- Holds an encoder magnet on the rear end of a small motor's shaft, under a fixed angle sensor.
- Datum: shoulder of the 4 mm steel shaft, z away from the motor.
- Above the shoulder stands a stub, 2.95 mm across and 4 mm long.
- Magnet: disc 6 × 2.5 mm, magnetised across its diameter. Its outer face belongs at z = 7, 1 mm from the sensor, and must run true.
- A steel brake with a 9 mm bore surrounds the shaft up to z = 4.1.
- Runs at 3,240 rpm with frequent reversals, in a dry sealed room.
- 1,200 a year.

Steel round the magnet would short its field, so the holder is brass, which also turns quickly. Both bores are cut in one chucking; that keeps the magnet concentric with the shaft.

The outside is 8 mm, which leaves 0.5 mm to the brake's bore and about 1 mm of wall round the magnet. The length is 7 mm from the shaft's shoulder, so the seat alone sets the distance to the sensor and nothing needs adjusting.

A 3 mm hole takes the stub. The magnet lies in a recess 6.1 mm across and 2.5 mm deep, flush with the end, on a ring of brass 0.5 mm above the stub. Both joints are bonded, with 0.05 mm of play on the stub's diameter and 0.05 mm all round the magnet for the adhesive. Small lead-ins at both ends help the parts in.

The model, in CadQuery:

```python
"""Magnet holder."""

import cadquery as cq

EDGE = 0.3  # lead-ins at both ends
MAGNET_D, MAGNET_T, GLUE_GAP = 6, 2.5, 0.05
HOLDER_D, HOLDER_L, HOLDER_BORE = 8, 7, 3

holder = (
    cq.Workplane("XY")
    .circle(HOLDER_D / 2)
    .extrude(HOLDER_L)
    .faces(">Z")
    .workplane()
    .cskHole(MAGNET_D + 2 * GLUE_GAP, MAGNET_D + 2 * EDGE, 90, MAGNET_T)
    .faces("<Z")
    .workplane()
    .cskHole(HOLDER_BORE, HOLDER_BORE + 2 * EDGE, 90, HOLDER_L)
)

result = holder
```
